Cables up to 6 mm thick roll round a robot's shoulder joint through 220°, and this piece gives them a smooth channel in the arm's side of it. Measured along the joint's axis from a ledge in the arm at z 0, the room is a bore of 143.5 round an 88 mm boss that ends at z 32 and has a 4 mm fillet at its root, where the cast floor lies at z −1.5. A facing liner with a bore of 139 ends at z 30 and turns against this one. The cables leave outward through a gap in the arm's tube from 102° to 146°, up to z 24, with its corners rounded by 6. The piece is bedded in sealant in the arm. The only load is the cables' rubbing; 300 are needed a year.

Cables that roll over cast metal, steps and a gap would chafe, so one ring-shaped trough covers tube, floor and boss. It is thin, hidden and lightly loaded, so at 300 a year it doesn't need a mould of its own. I print it in PA12 powder and tumble it smooth.

The walls are 1.2 mm, enough for a piece that the casting backs. The outside is 143.2, or 0.15 clear all round. The bore is 90.4. That leaves 1.2 round the boss, which the root fillet needs: at half a millimetre the trough would ride up on it.

The outer wall ends at 29.5, half a millimetre short of the facing liner. The inner wall goes on to 31 and covers all but the last millimetre of the boss. The opening for the cables spans 103° to 145°, a degree inside the casting's gap at each end, so along its straight edges the cables touch plastic and not the cast edge. The gap's corners are rounded by 6, and a square opening would leave up to 0.9 mm of cast metal bare in them. So the opening's four corners are rounded by 5, which covers the metal by at least 0.7; the lower two rounds end on the floor. The inner corners at the floor are rounded.

The part in build123d (millimetres):

```python
"""J2 arm liner. A trough that carries the joint's liner on over the tube, the back wall and the boss; it seats on z = 0, and z points toward the joint."""

import math
from typing import NamedTuple
from build123d import *

ARM_LENGTH = 295  # J2 to J3
LEAD_IN = 0.5  # chamfer of seats and spigots
GASKET_ROOM = 1
CUT = Mode.SUBTRACT


class Holes(NamedTuple):
    """A pattern of holes that enter at the plane `on`, whose normal points out of the metal."""
    on: Plane
    at: list
    kind: str  # tap, tap through, clear, countersunk, plain, ream or ream through
    size: float  # the screw's, or the diameter of a plain or reamed hole
    depth: float
    sink: float = 0  # depth of a counterbore


class Seat(NamedTuple):
    """A machined bore with a flat floor and a lead-in."""
    on: Plane
    d: float
    depth: float


def level(z, way=1):
    return Plane((0, 0, z), x_dir=(1, 0, 0), z_dir=(0, 0, way))


def side(y, way=1, x=0, z=0):
    return Plane((x, y, z), x_dir=(1, 0, 0), z_dir=(0, way, 0))


def polar(r, angle):
    return r * math.cos(math.radians(angle)), r * math.sin(math.radians(angle))


def circle_of(pcd, count, first=0):
    return [polar(pcd / 2, first + 360 * k / count) for k in range(count)]


def flipped(points):
    """A pattern as the mating face sees it."""
    return [(x, -y) for x, y in points]


def outline(points, on=Plane.XY):
    """A polygon as a sketch; a third number rounds that corner."""
    with BuildSketch(on) as sketch:
        with BuildLine():
            Polyline(*[p[:2] for p in points], close=True)
        make_face()
        for p in points:
            if len(p) > 2:
                fillet(sketch.vertices().sort_by_distance((*p[:2], 0))[0], p[2])
    return sketch.sketch


def ring_sector(inner, outer, start, stop, corner, on=Plane.XY):
    with BuildSketch(on) as sketch:
        with BuildLine():
            ends = [ThreePointArc(*[polar(r, angle) for angle in (start, (start + stop) / 2, stop)]) for r in (inner, outer)]
            for k in (0, 1):
                Line(ends[0] @ k, ends[1] @ k)
        make_face()
        if corner:
            fillet(sketch.vertices(), corner)
    return sketch.sketch


def spin(points, on=Plane.XY, mode=Mode.ADD):
    """Revolves (radius, height) points about the plane's normal."""
    revolve(outline(points, Plane(on.origin, on.x_dir, -on.y_dir)), Axis(on.origin, on.z_dir), mode=mode)


class Servo(NamedTuple):
    """220 V AC servo motor with 24 V spring brake, multi-turn absolute encoder and one hybrid socket.
    The flange's face is z = 0, the shaft points to +z and the socket to +x."""
    watts: int
    frame: float
    length: float
    flange: float
    pilot: float
    pilot_height: float
    pcd: float
    screw: int
    shaft: float
    shaft_length: float
    key: float
    key_length: float
    end_screw: int
    brake: float
    encoder: float
    grams: int
    torque: float  # rated, N m
    amps: float  # rated

    def holes(self):
        return circle_of(self.pcd, 4, 45)

    def socket(self):
        """Where the cable enters an angled plug; it leaves toward -z."""
        return self.frame / 2 + SOCKET[0] / 2, 0, self.encoder + self.brake - self.length

    def socket_top(self):
        """Where the cable enters a straight plug; it leaves toward +x."""
        return self.frame / 2 + SOCKET[0], 0, self.socket()[2] + SOCKET[2] / 2


SOCKET = 8, 12, 16  # height, width and length of a motor's socket with its keyed plug
SERVO_400 = Servo(400, 60, 118, 7, 50, 3, 70, 5, 14, 30, 5, 14, 5, 28, 24, 1600, 1.27, 2.8)
SERVO_600 = SERVO_400._replace(watts=600, length=144, grams=2100, torque=1.91, amps=3.8)


class CupUnit(NamedTuple):
    """Strain-wave unit of cup type with a crossed-roller output. The flange's input face is z = 0."""
    size: int
    ratio: int
    od: float
    flange: float
    pcd: float
    screws: int
    screw: int
    body: float
    length: float
    pilot: float
    output: float
    output_depth: float
    output_at: list
    output_screw: int
    thread: float
    hub: float  # the wave generator's hub stands out so far on the input side
    bore: float  # through the output
    grams: int
    torque: tuple  # rated and peak, N m
    pin: tuple = ()  # the output's dowel hole: diameter, radius and angle

    def spline(self):
        return self.size * 2.54

    def holes(self):
        return Holes(level(self.flange), circle_of(self.pcd, self.screws, 180 / self.screws), "clear", self.screw, self.flange)

    def output_holes(self):
        return Holes(level(self.length), self.output_at, "plain", self.output_screw, self.thread)

    def output_pin(self):
        return Holes(level(self.length), [polar(*self.pin[1:])], "plain", self.pin[0], PIN_HOLE)


OUTPUT_PILOT = 2
PIN_HOLE = 6
J2_UNIT = CupUnit(32, 120, 138, 12, 125, 12, 6, 113, 57, 90, 80, 18, circle_of(55, 8), 10, 15, 5, 26, 3200, (178, 459), (5, 34, 22.5))
J3_UNIT = CupUnit(25, 120, 107, 10, 96, 8, 5, 86, 46, 67, 62, 15, circle_of(42, 8), 8, 12, 5, 22, 1500, (87, 217), (5, 26, 22.5))
DIAMOND_PINS = {"Deck dowel": (5, 12), "Turret dowel": (5, 20), "Adapter dowel": (5, 16), "Collar dowel": (4, 10), "J4 output dowel": (3, 12)}
DIAMOND_PRESS = 0.02  # the shank's seat is cut with an undersize reamer, so that the pin can't turn
PLUG = (20, 14, 25, 4, 10)


class LineJoint(NamedTuple):
    unit: CupUnit
    servo: Servo
    adapter: float  # from the motor's face to the unit's
    flange: float  # thickness of the adapter's flange
    spigot: float
    o_ring: float
    washer: float  # thickness of the retaining washer

    def motor(self):
        return Pos(0, 0, -self.adapter)

    def shoulder(self):
        return self.servo.pilot_height + 0.5 - self.adapter

    def tip(self):
        return self.servo.shaft_length - self.adapter

    def motor_holes(self):
        return Holes(level(-self.adapter, -1), self.servo.holes(), "tap", self.servo.screw, {4: 8, 5: 10.5}[self.servo.screw])

    def tie_holes(self):
        """Two sunk screws hold adapter and reducer together on their way into the link."""
        return Holes(level(-self.flange, -1), circle_of(self.unit.pcd, 2), "clear", 4, self.flange, 4.4)

    def pin_hole(self):
        """One dowel clocks reducer, adapter and link."""
        return Holes(level(0), [(0, self.unit.pcd / 2)], "ream through", ADAPTER_PIN - DIAMOND_PRESS, self.flange)

    def unit_holes(self):
        return Holes(level(0, -1), self.tie_holes().at, "plain", 4, self.unit.flange), Holes(level(0, -1), flipped(self.pin_hole().at), "plain", ADAPTER_PIN, PIN_HOLE)


ADAPTER_PIN, ADAPTER_PIN_LENGTH = DIAMOND_PINS["Adapter dowel"]
J2_DRIVE = LineJoint(J2_UNIT, SERVO_600, 18, 7, 100, 98, 3)
J3_DRIVE = LineJoint(J3_UNIT, SERVO_400, 18, 7, 84, 76, 3)


class Liner(NamedTuple):
    """Lines the ring-shaped room round a reducer: it covers the screw heads, which key it, bridges the joint's gap, and carries the face seal."""
    unit: CupUnit
    chamber: float
    end: float  # from the unit's input face
    window: tuple  # where the cables come in: between two angles, and up to a height

    def d(self):
        return self.chamber - LINER_PLAY

    def floor(self):
        return self.unit.flange + self.unit.screw + LINER_WALL + 0.3

    def arm_bore(self):
        return self.chamber + 2 * LINER_GAP


LINER_WALL, LINER_PLAY, LINER_GAP = 1.2, 0.3, 0.75
J2_RING_Y = 39
J2_CHAMBER_D = 142
J2_LINER = Liner(J2_UNIT, J2_CHAMBER_D, 57, (-46, -3, 36))
ARM_BACK_Y = 149
HUB_WALL = 14.5
LEDGE = 1.5
CABLE_GAP_Y = 109
OPENING_ROUND = 5  # keeps the opening's corners inside the casting's gap, which is rounded by 6
LEDGE_Y = ARM_BACK_Y - HUB_WALL - LEDGE
J3_RING_Y, J3_CHAMBER_D = 30, 110
J3_LINER = Liner(J3_UNIT, J3_CHAMBER_D, 65, (2, 78, 31))
J2_OUTPUT_Y = J2_RING_Y + J2_DRIVE.flange + J2_UNIT.length
J3_OUTPUT_Y = J3_RING_Y + J3_DRIVE.flange + J3_UNIT.length


class Hub(NamedTuple):
    """A boss in the arm that bolts to a reducer's output. Behind its plug lies the motor's end screw,
    so that the motor can be drawn from the cap's side while the arm stays on"""
    unit: CupUnit
    z: float
    face: float
    floor: float
    d: float
    cup: float
    liner: Liner
    gap: tuple  # between these angles the cables pass the tube; they run from +x toward the arm's +z, which is this part's +y

    def seats(self):
        return [Seat(side(self.face - OUTPUT_PILOT, -1, z=self.z), self.unit.output, OUTPUT_PILOT),
                Seat(side(ARM_BACK_Y - GASKET_ROOM, z=self.z), self.cup, ARM_BACK_Y - GASKET_ROOM - self.face - self.floor)]

    def holes(self):
        return Holes(side(self.face, -1, z=self.z), self.unit.output_at, "clear", self.unit.output_screw, self.floor)

    def pin_hole(self):
        pin = self.unit.output_pin()
        return Holes(side(self.face, -1, z=self.z), flipped(pin.at), "ream", pin.size, 7)

    def plug_hole(self):
        return Holes(side(self.face, -1, z=self.z), [(0, 0)], "tap through", PLUG[0], self.floor)


ARM_HUBS = Hub(J2_UNIT, 0, J2_OUTPUT_Y, 12, 88, 75, J2_LINER, (102, 146)), Hub(J3_UNIT, ARM_LENGTH, J3_OUTPUT_Y, 10, 70, 58, J3_LINER, (213, 256))


def cable_gap(hub, on, inner, outer):
    return ring_sector(inner, outer, *hub.gap, 0, on)


hub = ARM_HUBS[0]

outer, boss, wall = hub.liner.arm_bore() / 2 - LINER_PLAY / 2, hub.d / 2 + 1.2, LINER_WALL
mouth, nose = LEDGE_Y - (hub.face - hub.unit.length + hub.liner.end) - 0.5, LEDGE_Y - hub.face + 1
with BuildPart() as trough:
    spin([(boss, 0), (outer - LEAD_IN, 0), (outer, LEAD_IN), (outer, mouth), (outer - wall + 0.4, mouth), (outer - wall, mouth - 0.4), (outer - wall, wall, 1),
          (boss + wall, wall, 1), (boss + wall, nose - 0.4), (boss + wall - 0.4, nose), (boss, nose)])
    with BuildPart(mode=CUT) as opening:  # its lower rounds start within the floor's thickness, and are cut off at the floor's top
        extrude(cable_gap(hub._replace(gap=(hub.gap[0] + 1, hub.gap[1] - 1)), level(wall / 2), outer - 4, outer + 1), amount=LEDGE_Y - CABLE_GAP_Y - wall / 2 - 1, dir=(0, 0, 1))
        fillet(opening.edges().filter_by(GeomType.LINE).filter_by(Axis.Z, reverse=True), OPENING_ROUND)
        split(bisect_by=level(wall), keep=Keep.TOP)

result = trough.part
```
